An upright shaft swings a panel support through 90°, and this lever turns it. The shaft has a 25 mm journal above a 32 mm shoulder, on which the lever sits, and a fixed floor lies 13 mm above that shoulder. A tie rod below pulls with up to 500 N at 60 mm from the shaft's axis, through a shoulder screw with an M8 thread that reaches 11.4 mm above the shoulder's level. At some shafts 8 mm stop pins, 42 mm out, catch the lever's edge at each end of the swing, and their centres allow for a lever 26 mm wide. A proximity sensor in the floor looks down at the lever 62 mm out. Eighty are made a year.

There are 13 mm between shoulder and floor. A 12 mm thick lever leaves 1 mm to swing in and keeps the 11.4 mm of screw thread inside the metal, so nothing scrapes the floor. It also puts steel 1 mm below the sensor's face.

The outline is a 48 mm hub, which leaves 11.5 mm of wall round the 25 mm bore, and a 26 mm wide arm with a round end. At the hub's edge the arm sees 500 × 36 = 18 N·m, or 13 MPa, so the stop pins set its width and not strength.

The greatest torque is 500 N × 60 mm = 30 N·m. A 5 mm cross pin through hub and shaft carries it with 1.2 kN at each side, and needs no keyway. I laser-cut S235, then bore, tap M8 and drill for the pin.

The model, in OpenSCAD:

```openscad
// Support crank.

$fn = 96;

JOURNAL_D = 25;
CRANK_R = 60;
CRANK_T = 12;
CRANK_HALF = 13;
eps = 0.01;

module crank_profile() {
    difference() {
        union() {
            circle(d = 48);
            hull()
                for (x = [0, CRANK_R])
                    translate([x, 0]) circle(r = CRANK_HALF);
        }
        circle(d = JOURNAL_D);
        translate([CRANK_R, 0]) circle(d = 8);
    }
}

difference() {
    linear_extrude(height = CRANK_T) crank_profile();
    translate([0, -30, CRANK_T / 2])
        rotate([-90, 0, 0])
            cylinder(d = 5, h = 60);
}
```
